This part is the frame of a robot's wrist: it swings on a 160 mm wide arm end, on two taper roller bearings of 72 mm outside diameter that begin 94 mm each side of the middle plane, each with a 62 mm shaft seal on its inner side. From that pivot, a tool drive housing 176 mm wide hangs 220 mm ahead, held by twelve M8 screws a side on 92 mm circles and set level by two 10 mm dowels; a levelling rod's 30 mm pin sits 210 mm ahead and 283 mm up, on a face 114 mm to the right, and is held by an M10 screw through it. Wrist and load weigh 220 kg and the rod brings about 3 kN at rest, the housing's 218 mm cup and its motor need shielding from knocks in front, a bundle of cables and an air hose must be clamped between pivot and housing, a scale plate goes on the right arm with two M4 screws 36 mm apart, 112 mm ahead of the pivot, and 300 are needed a year.

Bearings, housing and rod pin lie in three different places, and one ductile iron casting ties them together without joints that could shift the tool out of level.

Two side arms run from the bearing ears to the housing. The ears start 84 mm from the middle, 4 mm clear of the arm end, and are bored 71.98 mm for the bearing cups. A cross bar between the arms also carries the cable clamp.

The horn for the levelling rod stands on the right arm only, since there is one rod. It is 22 mm thick and 184 mm wide at its foot, where 3 kN bends it with about 7 MPa.

A band 16 mm thick and 50 mm high runs round the front of the motor, 41 mm above the cup's front rim; seen from above, it stands 11 mm outside the cup. So it meets an upright face before the cup does, but a low edge, such as a carton's, passes under it and strikes the cup. That misses the brief: the band must reach 86 mm further down, to 90 mm below the pivot, which adds about 3 kg and still lets the housing in from below. Both dowel holes are in the left arm, reamed 9.98 mm so that the dowels stay in. The screws sit in counterbores. A core package forms horn and band; the inner faces are then milled from below and the bearing seats from each side.

The model, in build123d:

```python
"""Yoke."""

import math
from collections import namedtuple
from build123d import *

TOOL_X = 220
HORN_X, HORN_Z = 210, 283  # the levelling rod's pin, ahead of the pivot and above it
DRAFT = 1.5
STOCK = 4
LEAD = 1
SEAT_FIT = 0.02
DOWEL_FIT = 0.02  # an undersize reamer, where only its hole keeps a dowel in
PITCH = {3: 0.5, 4: 0.7, 5: 0.8, 6: 1, 8: 1.25, 10: 1.5, 12: 1.75, 16: 2, 20: 2.5}
CLEAR = {3: 3.4, 4: 4.5, 5: 5.5, 6: 6.6, 8: 9, 10: 11, 12: 13.5, 16: 17.5, 20: 22}
YOKE_IN, YOKE_OUT, YOKE_EAR, YOKE_BOSS, YOKE_PAD, HORN_Y = 84, 124, 120, 148, 124, 114
HOUSING_Y = 88
HOUSING_CIRCLE = 92
YOKE_CORE, BAND_X = 54, 120
JOINT_CORES, JOINT_DEPTH = {1: 36, -1: 66}, 26  # yoke and housing are cored out inside each ring of screws, less on the dowels' side
HOUSING_DOWELS = [(-28, 0), (28, 0)]
HOUSING_DOWEL = (10, 40)
SYNC_X, SYNC_SCREWS = 112, [(0, -18), (0, 18)]
Taper = namedtuple("Taper", "bore outside width cone cup")
WRIST_BEARING = Taper(35, 72, 18.25, 17, 15)
WRIST_CUP_Y = 94
Eye = namedtuple("Eye", "bore outside width collar lip seal shank grip boss washer screw")
SMALL_EYE = Eye(25, 52, 18, 35, 47, 7, 30, 28, 80, 62, 10)
ARM_CLAMP = (25, 25)


def outline(corners, at=Plane.XY, inset=0.0):
    """A face through corners (a, b) or (a, b, radius), its sides moved in by inset."""
    points = [Vector(c[0], c[1]) for c in corners]
    hand = math.copysign(1, sum(p.cross(q).Z for p, q in zip(points, points[1:] + points[:1])))
    bends = []
    for k, corner in enumerate(corners):
        come, go = (points[k] - points[k - 1]).normalized(), (points[(k + 1) % len(points)] - points[k]).normalized()
        turn = math.atan2(come.cross(go).Z, come.dot(go))
        tip = points[k] + Vector(0, 0, hand).cross(come + go).normalized() * (inset / math.cos(turn / 2))
        radius = max(corner[2] - inset * math.copysign(1, turn * hand), 1) if len(corner) > 2 and corner[2] else 0
        leg = radius * math.tan(abs(turn) / 2)
        bends.append([tip - come * leg, tip + (go - come).normalized() * radius * (1 / math.cos(turn / 2) - 1), tip + go * leg] if radius else [tip])
    sides = []
    for bend, following in zip(bends, bends[1:] + bends[:1]):
        sides += [Edge.make_three_point_arc(*bend)] if len(bend) == 3 else []
        sides.append(Edge.make_line(bend[-1], following[0]))
    return at * Face(Wire(sides))


def box_corners(a0, a1, b0, b1, radius=0):
    return [(a0, b0, radius), (a1, b0, radius), (a1, b1, radius), (a0, b1, radius)]


def both_halves(right):
    return right + [(x, -y, *rest) for x, y, *rest in reversed(right)]


def half_section(points):
    """The half section of a round piece, from (diameter, z) or (diameter, z, radius)."""
    return outline([(d / 2, *rest) for d, *rest in points], Plane.XZ)


def circle(diameter, count, start=0.0):
    return polar(diameter, [start + 360 * k / count for k in range(count)])


def polar(diameter, angles):
    return [(diameter / 2 * math.cos(math.radians(a)), diameter / 2 * math.sin(math.radians(a))) for a in angles]


def level(z, x=0, y=0, way=1):
    """A level plane that looks up, or down."""
    return Plane((x, y, z), (1, 0, 0), (0, 0, way))


def flank(y, x=0, z=0, way=None):
    """A plane square to the arm's pivots, looking away from the middle unless told."""
    return Plane((x, y, z), (1, 0, 0), (0, way or math.copysign(1, y), 0))


def side_view(y):
    return Plane.XZ.offset(-y)


def lean(height):
    return abs(height) * math.tan(math.radians(DRAFT))


def slab(corners, start, end, edge=0, parting=None, view=side_view):
    """A cast plate, drafted away from its parting (its start, if none is given), with rounded free edges."""
    parting = start if parting is None else parting
    with BuildPart() as plate:
        loft([outline(corners, view(h), lean(h - parting)) for h in sorted({start, parting, end})], ruled=True)
        for h in {start, end} - {parting} if edge else ():
            fillet([e for e in plate.edges() if abs(view(h).to_local_coords(e.center()).Z) < 0.001], edge)
    return plate.part


def round_body(points, at=Plane.XY):
    with BuildPart() as body:
        revolve(half_section(points), Axis.Z)
    return at.location * body.part


def boss(at, diameter, start, end, edge=4, parting=None):
    """A cast boss on the plane's axis, drafted away from its parting (its start, if none is given)."""
    if parting is None:
        return round_body([(0, start), (diameter, start), (diameter - 2 * lean(end - start), end, edge), (0, end)], at)
    return round_body([(0, start), (diameter - 2 * lean(start - parting), start, edge), (diameter, parting), (diameter - 2 * lean(end - parting), end, edge), (0, end)], at)


def plug(at, diameter, start, end):
    return round_body([(0, start), (diameter, start), (diameter, end), (0, end)], at)


PAD_CORNER = 10
DRILL_POINT = 140
Seat = namedtuple("Seat", "at d depth cored fit stock", defaults=(0, 0, False, STOCK + 1))  # a faced boss, or a bore; a fit has a lead-in
Spigot = namedtuple("Spigot", "at d depth around")  # an outside pilot, cleared out to "around"
Pad = namedtuple("Pad", "at length width depth stock", defaults=(0, STOCK + 1))  # a flat, or a pocket with the cutter's corners
Groove = namedtuple("Groove", "at d width bore")  # for a circlip, above its plane
Drilled = namedtuple("Drilled", "at spots d depth sink stock ream cone point", defaults=(None, 0, False, 0, DRILL_POINT))  # sink: counterbore or spot face (d, depth); cone: countersink
Tapped = namedtuple("Tapped", "at spots d depth through pitch", defaults=(False, None))


def drill_shape(d, depth, stock=0, angle=DRILL_POINT):
    return [(0, stock), (d, stock), (d, -depth), (0, -depth - d / 2 / math.tan(math.radians(angle / 2)))]


def machine(features):
    """Cuts seats, pads and holes in the piece that is being built."""
    cutters = []
    for f in features:
        if isinstance(f, Pad):
            cutters.append(extrude(outline(box_corners(-f.length / 2, f.length / 2, -f.width / 2, f.width / 2, PAD_CORNER), f.at.offset(-f.depth)), f.depth + f.stock, f.at.z_dir, mode=Mode.PRIVATE))
            continue
        if isinstance(f, Seat):
            mouth = [(f.d + 2 * LEAD, f.stock), (f.d + 2 * LEAD, 0), (f.d, -LEAD)][not f.stock:] if f.fit else [(f.d, f.stock)]
            shape = [(0, f.stock), *mouth, (f.d, -f.depth), (0, -f.depth)]
        elif isinstance(f, Spigot):
            shape = [(f.d - 2 * LEAD, 0), (f.around, 0), (f.around, -f.depth), (f.d, -f.depth), (f.d, -LEAD)]
        elif isinstance(f, Groove):
            shape = box_corners(0, f.d, 0, f.width)
        elif isinstance(f, Tapped):
            pitch = f.pitch or PITCH[f.d]
            shape = [(0, 1), (f.d, 1), (f.d, -f.depth - 2 * pitch), (0, -f.depth - 2 * pitch)] if f.through else [(0, 1), (f.d, 1), (f.d, -f.depth), (f.d - pitch, -f.depth), *drill_shape(f.d - pitch, f.depth + 2 * pitch)[2:]]
        elif f.cone:
            shape = [(0, 0), (f.cone, 0), (f.d, (f.d - f.cone) / 2), *drill_shape(f.d, f.depth)[2:]]
        elif f.sink:
            shape = [(0, f.stock), (f.sink[0], f.stock), (f.sink[0], -f.sink[1]), (f.d, -f.sink[1]), *drill_shape(f.d, f.depth)[2:]]
        else:
            shape = drill_shape(f.d, f.depth, f.stock, f.point)
        cutter = round_body(shape)
        cutters += [f.at.location * Pos(*spot) * cutter for spot in getattr(f, "spots", [(0, 0)])]
    add(cutters, mode=Mode.SUBTRACT)


def pin_depth(eye):
    """From the face that carries a pin to the tip of the screw that passes through it."""
    return eye.grip + 1 + 1.5 * eye.screw


def pin_cuts(eye, at, face, through=True):
    """Face and bore for a pin, and the thread behind it: the cover screw draws washer, inner ring and collar against the casting."""
    return [Seat(at, face), Seat(at, eye.shank, eye.grip + 1, 0, True, 0), Tapped(at.offset(-eye.grip - 1), [(0, 0)], eye.screw, eye.screw * (1.5 if through else 1.75), through)]


def clamp_seat(at, along, out, clamp=ARM_CLAMP):
    """The face under a cable clamp whose bore lies at "at": x along the cable, z from the face to the cable."""
    return Plane(Vector(at) - Vector(out).normalized() * clamp[1], along, out)


def behind(seat, wall):
    return Plane(seat.origin - seat.z_dir * wall, seat.x_dir, -seat.z_dir)


def clamp_hole(seat, wall):
    return Drilled(behind(seat, wall), [(0, 0)], CLEAR[6], wall + 3, cone=2.24 * 6)


YOKE_CLAMP = (clamp_seat((115, 0, 5), (-1, 0, -2), (2, 0, -1)), 17)  # on the front of the cross bar, tipped down, where the air hose has room for its bend


def yoke_skin():
    with BuildPart() as arm:
        add(boss(flank(YOKE_IN), YOKE_EAR, 0, YOKE_OUT - YOKE_IN + STOCK, 8))
        add(slab([(0, -54, 8), (85, -36, 60), (TOOL_X, -36, 8), (TOOL_X, 36, 8), (85, 36, 60), (0, 54, 8)], HOUSING_Y + 6, YOKE_OUT - 4, 4))
        add([boss(flank(HOUSING_Y, TOOL_X), YOKE_BOSS, 2, YOKE_OUT - HOUSING_Y + 2, 5), boss(flank(HOUSING_Y, TOOL_X), YOKE_PAD, 4, -STOCK, 1)])
    with BuildPart() as yoke:
        with BuildSketch(level(-4)):  # guard band round the motor
            add(outline(both_halves([(TOOL_X + BAND_X + 16, -YOKE_OUT + 2, 76), (TOOL_X, -YOKE_OUT + 2)])))
            add(outline(both_halves([(TOOL_X + BAND_X, -YOKE_OUT + 18, 60), (TOOL_X, -YOKE_OUT + 18)])), mode=Mode.SUBTRACT)
        extrude(amount=50, dir=(0, 0, 1))
        fillet(yoke.edges().filter_by(Plane.XY).filter_by_position(Axis.X, TOOL_X + 1, 1000), 4)
        add([arm.part, arm.part.mirror(Plane.XZ)])
        add(slab([(88, 10, 8), (272, 10, 8), (HORN_X + 42, HORN_Z + 40, 38), (HORN_X - 24, HORN_Z + 40, 38)], -HOUSING_Y - 2, -HORN_Y + 2, 5))  # horn
        add(boss(flank(-HORN_Y, HORN_X, HORN_Z), 64, -pin_depth(SMALL_EYE), STOCK, 3, -14))
        add([boss(flank(side * HOUSING_Y, TOOL_X), d, -STOCK, JOINT_DEPTH, 6) for side, d in JOINT_CORES.items()], mode=Mode.SUBTRACT)
        extrude(outline(box_corners(-13, 13, -YOKE_CLAMP[1], 0, 5), Plane(YOKE_CLAMP[0].origin, YOKE_CLAMP[0].x_dir, (0, -1, 0))), HOUSING_Y + 12, both=True)  # cross bar
    return yoke.part


def yoke_room():
    return plug(flank(0), YOKE_CORE, -YOKE_OUT - 25, YOKE_OUT + 25)


def yoke_cuts():
    cuts = [*pin_cuts(SMALL_EYE, flank(-HORN_Y, HORN_X, HORN_Z), 70), Tapped(flank(-YOKE_OUT + 4, SYNC_X), SYNC_SCREWS, 4, 9), clamp_hole(*YOKE_CLAMP)]
    for side in (-1, 1):
        ear = flank(side * YOKE_OUT)
        cuts += [
            Seat(ear, YOKE_EAR + 4, 0, YOKE_CORE),
            Seat(ear, WRIST_BEARING.outside - SEAT_FIT, YOKE_OUT - WRIST_CUP_Y, YOKE_CORE, True, 0),
            Seat(flank(side * WRIST_CUP_Y), 62, WRIST_CUP_Y - YOKE_IN + 1, YOKE_CORE, True, 0),
            Pad(flank(side * HOUSING_Y, TOOL_X, way=-side), YOKE_PAD + 6, YOKE_PAD + 6),
            Drilled(flank(side * (YOKE_OUT + 2), TOOL_X), circle(HOUSING_CIRCLE, 12, 15), CLEAR[8], YOKE_OUT + 2 - HOUSING_Y, (15, 11)),
        ]
    return cuts + [Drilled(flank(YOKE_OUT + 2, TOOL_X), HOUSING_DOWELS, HOUSING_DOWEL[0] - DOWEL_FIT, YOKE_OUT + 2 - HOUSING_Y, ream=True)]


with BuildPart() as yoke:
    add(yoke_skin())
    add(yoke_room(), mode=Mode.SUBTRACT)
    machine(yoke_cuts())

result = yoke.part
```
